Needed: 200 housings a year for the wheel axles of an indoor robot. Each one holds two ball bearings in line with a gearbox, so that the gearbox bears no wheel load.

Distances run outward along the axle from the drive arm's outer face.

- Arm: bore 42, open for 30 mm inward from the face; four M4 threads on a 54 circle.
- Bearings: two 6001 (12 × 28 × 8), at 8 to 16 and 21 to 29, held by a circlip DIN 472 for 28 mm.
- Coupling: 25 across, turns inside the arm and ends at 5. An axle collar, 16 across, follows up to 8.
- Wheel: its hub begins at 34; the tyre's middle is at 50.
- Load: 183 N up at the tyre, and up to 110 N sideways at the floor, 62.5 below the axle.
- Mop water splashes the outside.

Everything here is round and on one axis, so the block is turned. Free-cutting steel suits that, and zinc plating, with the seats masked, keeps off rust.

A spigot of 41.96 enters the arm's bore by 10 mm and centres the bearings on the gearbox. A 4 mm flange, 64 across, takes the four screws. A nose of 38 carries both bearings out to 33, 1 mm short of the turning hub.

The tyre lies outside both bearings, so the outer one takes 183 × 38 / 13 + 110 × 62.5 / 13 = 1,060 N, under half of a 6001's static rating.

The 28 mm seat ends at a lip with a 24 bore, which locates the inner bearing and lets the collar turn freely. A groove of 29.4 at the outer end takes the circlip and still leaves 4.3 mm of wall. Behind the lip the bore is 28 again, so the coupling has 1.5 mm all round.

The part in build123d (millimetres):

```python
"""Bearing block. z runs outward along the axle, and the drive arm's outer face lies at z = 35."""

import math
from build123d import *

COUPLING_L = 30  # length in all
INTERNAL_CIRCLIP_GROOVE = 29.4  # groove diameter
SWING_T = 35
SWING_BORE = 42
COUPLING_AT = 10
COLLAR_AT = COUPLING_AT + COUPLING_L
BEARING_D = 28
BEARING_W = 8
BEARING_AT = COLLAR_AT + 3
SPACER_L = 5
OUTER_BEARING_AT = BEARING_AT + BEARING_W + SPACER_L
CIRCLIP_AT = OUTER_BEARING_AT + BEARING_W
HUB_AT = CIRCLIP_AT + SPACER_L
BLOCK_FROM, BLOCK_TO, BLOCK_FLANGE, BLOCK_FLANGE_T, BLOCK_NOSE, BLOCK_LIP, BLOCK_PCD = 25, HUB_AT - 1, 64, 4, 38, 24, 54
BLOCK_LIP_AT = COLLAR_AT + 1
CIRCLIP_GROOVE = (INTERNAL_CIRCLIP_GROOVE, 1.3)  # DIN 472, 28
CLEAR = {3: 3.4, 4: 4.5, 5: 5.5, 6: 6.6, 8: 9}
LEAD_IN = 0.5
UNDER = (Align.CENTER, Align.CENTER, Align.MAX)
UP = (0, 0, 1)


def at(point, way=UP):
    """A place whose z axis points the given way."""
    return Plane(origin=point, z_dir=way).location


def along(place, distance):
    return place * Pos(0, 0, distance)


def bore(places, d, depth, over=0):
    """Holes that go in from each place, against its z axis, and start so far over it."""
    with Locations(*[along(place, over) for place in places]):
        Cylinder(d / 2, depth + over, align=UNDER, mode=Mode.SUBTRACT)


def turned(*profile):
    """A solid of revolution about z, from corners (diameter, z)."""
    return Solid.revolve(Face(Wire.make_polygon([(d / 2, 0, z) for d, z in profile])), 360, Axis.Z)


def bolt_circle(pcd):
    return [(pcd / 2 * math.cos(math.radians(turn)), pcd / 2 * math.sin(math.radians(turn))) for turn in (45, 135, 225, 315)]


BLOCK_D = SWING_BORE - 0.04
BLOCK_HOLES = [at((x, y, SWING_T + BLOCK_FLANGE_T)) for x, y in bolt_circle(BLOCK_PCD)]

c, (groove_d, groove_w), face = LEAD_IN, CIRCLIP_GROOVE, SWING_T + BLOCK_FLANGE_T
outside = (BLOCK_D - 2 * c, BLOCK_FROM), (BLOCK_D, BLOCK_FROM + c), (BLOCK_D, SWING_T), (BLOCK_FLANGE, SWING_T), (BLOCK_FLANGE, face), (BLOCK_NOSE, face), (BLOCK_NOSE, BLOCK_TO - c), (BLOCK_NOSE - 2 * c, BLOCK_TO)
groove = (BEARING_D, CIRCLIP_AT + groove_w), (groove_d, CIRCLIP_AT + groove_w), (groove_d, CIRCLIP_AT), (BEARING_D, CIRCLIP_AT)
lip = (BLOCK_LIP, BEARING_AT), (BLOCK_LIP, BLOCK_LIP_AT), (BEARING_D, BLOCK_LIP_AT)
with BuildPart() as housing:
    add(turned(*outside, (BEARING_D + 2 * c, BLOCK_TO), (BEARING_D, BLOCK_TO - c), *groove, (BEARING_D, BEARING_AT), *lip, (BEARING_D, BLOCK_FROM)))
    bore(BLOCK_HOLES, CLEAR[4], BLOCK_FLANGE_T)

result = housing.part
```
